Each rotor motor of a spraying drone has its own speed controller, and this piece is the outer half of its housing, which must shed about 40 W into rotor wash of some 8 m/s that blows across its width. Measured from the middle of the joint with the inner half, a 112 × 50 mm board lies with its top 7 mm above the joint and its screws at x = -36 and 51, y = ±19; a 24 × 44 mm thermal pad at x = 19 needs a flat surface 11.5 mm above the joint, and lamps at x = -49 shine out through a window with screws at y = ±21. The inner half enters by a 117.4 × 57.4 mm spigot, the outside rests on two ledges 62 mm apart over their outer faces, and 320,000 a year must keep out pesticide and washing water, with the inner half and the window bedded in silicone adhesive.

Heat decides this piece: a plastic lid would trap it, and sheet metal has no fins. I die-cast it in A380, with the screw holes drilled, then paint it.

It is 122 × 62 mm and 14 mm deep, with a 2.5 mm roof whose inside meets the thermal pad. Twelve fins, 10 mm high and 7 mm apart, run across the width, in line with the wash. With the roof they give about 0.021 m². At an assumed 50 W/m²K, 40 W warms them by about 40 K, which needs a test.

Four posts come down to the board's top at 7 mm, and take thread-forming screws in blind holes, so no screw opens a leak. An 8 × 28 mm slot lets the lamps' light out, between two bosses for the window's screws. The walls have 1.5 degrees of draft outside and 3 inside, and are 2.2 mm thick at the rim, where the spigot enters with 0.1 mm to spare.

CAD program (FreeCAD, mm):

```python
"""Controller case. The joint lies at z = 0 with its middle at x = -59, so each x here is the brief's less 59."""

import math
import FreeCAD as App
import Part
from FreeCAD import Vector

UP = Vector(0, 0, 1)
DOWN = Vector(0, 0, -1)
BOTH = (1, -1)
PILOT = {2.9: 2.3, 3.5: 2.8}  # for thread-forming screws
WALL = 2.5
ESC_X = (-120, 2)
ESC_W = 62
ESC_H = 14
FIN_COUNT, FIN_PITCH, FIN_FIRST, FIN_H, FIN_T = 12, 7, -92, 10, 2.4
LAMP_X = -108
LAMP_SCREW = 21
ESC_SCREWS = [(x, y) for x in (-95, -8) for y in (-19, 19)]
ESC_BOARD_Z = 5.4
BOARD_T = 1.6


def tan(degrees):
    return math.tan(math.radians(degrees))


def oblong(x0, x1, y0, y1, radius, z):
    """A rectangular wire at z, with rounded corners if there is a radius."""
    if not radius:
        corners = [Vector(x0, y0, z), Vector(x1, y0, z), Vector(x1, y1, z), Vector(x0, y1, z)]
        return Part.makePolygon(corners + corners[:1])
    r = radius
    return Part.Wire([
        Part.makeLine(Vector(x0 + r, y0, z), Vector(x1 - r, y0, z)),
        Part.makeCircle(r, Vector(x1 - r, y0 + r, z), UP, 270, 360),
        Part.makeLine(Vector(x1, y0 + r, z), Vector(x1, y1 - r, z)),
        Part.makeCircle(r, Vector(x1 - r, y1 - r, z), UP, 0, 90),
        Part.makeLine(Vector(x1 - r, y1, z), Vector(x0 + r, y1, z)),
        Part.makeCircle(r, Vector(x0 + r, y1 - r, z), UP, 90, 180),
        Part.makeLine(Vector(x0, y1 - r, z), Vector(x0, y0 + r, z)),
        Part.makeCircle(r, Vector(x0 + r, y0 + r, z), UP, 180, 270),
    ])


def prism(x0, x1, y0, y1, radius, z, height, draft):
    """An oblong block from z, narrowing by the draft; a negative height runs the other way."""
    d = abs(height) * tan(draft)
    start = oblong(x0, x1, y0, y1, radius, z)
    end = oblong(x0 + d, x1 - d, y0 + d, y1 - d, radius - d if radius else 0, z + height)
    return Part.makeLoft([start, end], True, True)


def post(x, y, d, z0, z1, draft):
    """A round of diameter d at z0 that narrows down to z1."""
    height = z0 - z1
    return Part.makeCone(d / 2, d / 2 - height * tan(draft), height, Vector(x, y, z0), DOWN)


def esc_block(wall, height, draft):
    return prism(ESC_X[0] + wall, ESC_X[1] - wall, wall - ESC_W / 2, ESC_W / 2 - wall, max(6 - wall, 1.5), 0, height, draft)


# at, along, diameter, depth
CASE_HOLES = [(Vector(LAMP_X, s * LAMP_SCREW, ESC_H), DOWN, PILOT[2.9], 5) for s in BOTH]
CASE_HOLES += [(Vector(x, y, ESC_BOARD_Z + BOARD_T), UP, PILOT[2.9], 5.3) for x, y in ESC_SCREWS]
machined = True

floor = ESC_H - WALL
case = esc_block(0, ESC_H, 1.5)
case = case.makeChamfer(1, [e for e in case.Edges if e.CenterOfMass.z > ESC_H - 0.01])

# cooling fins with sloping ends
fin_w = ESC_W - 3
fin = prism(-FIN_T / 2, FIN_T / 2, -fin_w / 2, fin_w / 2, 0, ESC_H, FIN_H, 2)
ends = Part.Face(Part.makePolygon([
    Vector(-5, -34, ESC_H),
    Vector(-5, 34, ESC_H),
    Vector(-5, 24, ESC_H + FIN_H),
    Vector(-5, -24, ESC_H + FIN_H),
    Vector(-5, -34, ESC_H),
])).extrude(Vector(10, 0, 0))
fin = fin.common(ends)
case = case.multiFuse([fin.translated(Vector(FIN_FIRST + k * FIN_PITCH, 0, 0)) for k in range(FIN_COUNT)]).removeSplitter()

case = case.cut(esc_block(2.2, floor, 3))

# screw posts for the board and the lamp
posts = [post(x, y, 7, floor, ESC_BOARD_Z + BOARD_T, 3) for x, y in ESC_SCREWS]
posts += [post(LAMP_X, s * LAMP_SCREW, 6.5, floor, ESC_H - 6.4, 3) for s in BOTH]
case = case.multiFuse(posts).removeSplitter()

case = case.cut(prism(LAMP_X - 4, LAMP_X + 4, -14, 14, 1.5, ESC_H, -3, 3))
if machined:
    case = case.cut([Part.makeCylinder(d / 2, depth, at, along) for at, along, d, depth in CASE_HOLES])

result = case
Part.show(result)
```
